We need one planet gear that serves both stages of a tiny two-stage reducer, three per stage, so 180,000 a year.

From the stage's axis, the planets sit at 2.7 mm radius, 120° apart, on moulded pins of 1.2 mm diameter, of plain nylon in the fast stage and of nylon with 30% glass in the slow one. They run between a 9-tooth sun with profile shift +0.3 and a fixed 45-tooth nylon ring with shift -0.3. All teeth are module 0.2 with a 20° pressure angle. The faces on either side are 1.8 mm apart.

In the slow stage the carrier torque peaks at 17 mN m. In the fast stage each planet spins on its pin at about 14,600 rpm. The reducer is greased at assembly and never opened.

The tooth count follows from the neighbours: (45 - 9) / 2 = 18. The shift is -0.3, which balances the sun's +0.3 and keeps the centre distance at 0.2 × 27 / 2 = 2.7 mm.

At the peak each pin pushes with 17 / (3 × 2.7) = 2.1 N, or 1.05 N at each of the two meshes. The bore bears on 1.2 mm of its length, between the chamfers, so on a 1.2 mm pin that is 1.5 MPa. Speed matters more: 14,600 rpm is 0.9 m/s of sliding on the pin. Acetal runs well against plain nylon with grease, and it moulds fine teeth cleanly. The slow stage's glass-filled pins are harsher on the bore. There it slides at only a sixth of that speed, 0.15 m/s, but under more than five times the force, so pressure times speed is about the same in both stages and the slow stage's bores will wear faster. How fast is still open: greased reducers must run for their full life at working load, and the bores be measured afterwards, before this pairing is settled.

The face is 1.5 mm wide, which leaves 0.15 mm of end play each side. The bore is 1.3 mm, for 0.1 mm of play on a moulded pin, and 0.87 mm of material remains under the teeth. Both ends of the bore are chamfered, so it drops on either way up.

The part in build123d (millimetres):

```python
"""Planet, about its own axis, with one end face on z = 0."""

import math
from build123d import *

RUN_MOULDED = 0.1
LEAD = 0.15  # lead-in of bores and pegs
MODULE = 0.2
PLANET = 18
SHIFT = 0.3
FACE = 1.5
PLANET_PIN_D = 1.2
UP = (Align.CENTER, Align.CENTER, Align.MIN)


def polar(radius, angle):
    return radius * math.cos(math.radians(angle)), radius * math.sin(math.radians(angle))


def gear(module, teeth, shift, backlash=0.03, tip=0.85, root=1.1):
    """Involute stub teeth of 20 degrees, the first on +X."""
    pitch, pressure = module * teeth / 2, math.radians(20)
    base, outer, inner = pitch * math.cos(pressure), pitch + module * (tip + shift), pitch - module * (root - shift)
    involute = lambda a: math.tan(a) - a
    half = lambda r: math.degrees((math.pi / 2 + 2 * shift * math.tan(pressure)) / teeth - backlash / 2 / pitch + involute(pressure) - involute(math.acos(min(base / r, 1))))
    foot, step, edges = max(base, inner), 360 / teeth, []
    radii = (foot, (foot + outer) / 2, outer)
    for at in (k * step for k in range(teeth)):
        for way in (-1, 1):
            edges.append(Edge.make_three_point_arc(*(polar(r, at + way * half(r)) for r in radii)))
            if inner < foot:
                edges.append(Edge.make_line(polar(inner, at + way * half(foot)), polar(foot, at + way * half(foot))))
        edges.append(Edge.make_line(polar(outer, at - half(outer)), polar(outer, at + half(outer))))
        edges.append(Edge.make_line(polar(inner, at + half(foot)), polar(inner, at + step - half(foot))))
    face = Face(Wire.combine(edges)[0])
    return face if face.normal_at().Z > 0 else -face


def peg(at, d, z0, z1, mode=Mode.ADD):
    """An upright round peg or hole from z0 to z1."""
    with Locations((*at, (z0 + z1) / 2)):
        Cylinder(d / 2, abs(z1 - z0), mode=mode)


def lead_in(at, d, z, way):
    """The chamfer at the mouth of a bore that opens upward (1) or downward (-1)."""
    with Locations(Plane((*at, z), z_dir=(0, 0, -way))):
        Cone(d / 2 + LEAD, d / 2, LEAD, align=UP, mode=Mode.SUBTRACT)


with BuildPart() as part:
    extrude(gear(MODULE, PLANET, -SHIFT), amount=FACE)
    peg((0, 0), PLANET_PIN_D + RUN_MOULDED, 0, FACE, Mode.SUBTRACT)
    lead_in((0, 0), PLANET_PIN_D + RUN_MOULDED, FACE, 1)
    lead_in((0, 0), PLANET_PIN_D + RUN_MOULDED, 0, -1)

result = part.part
```
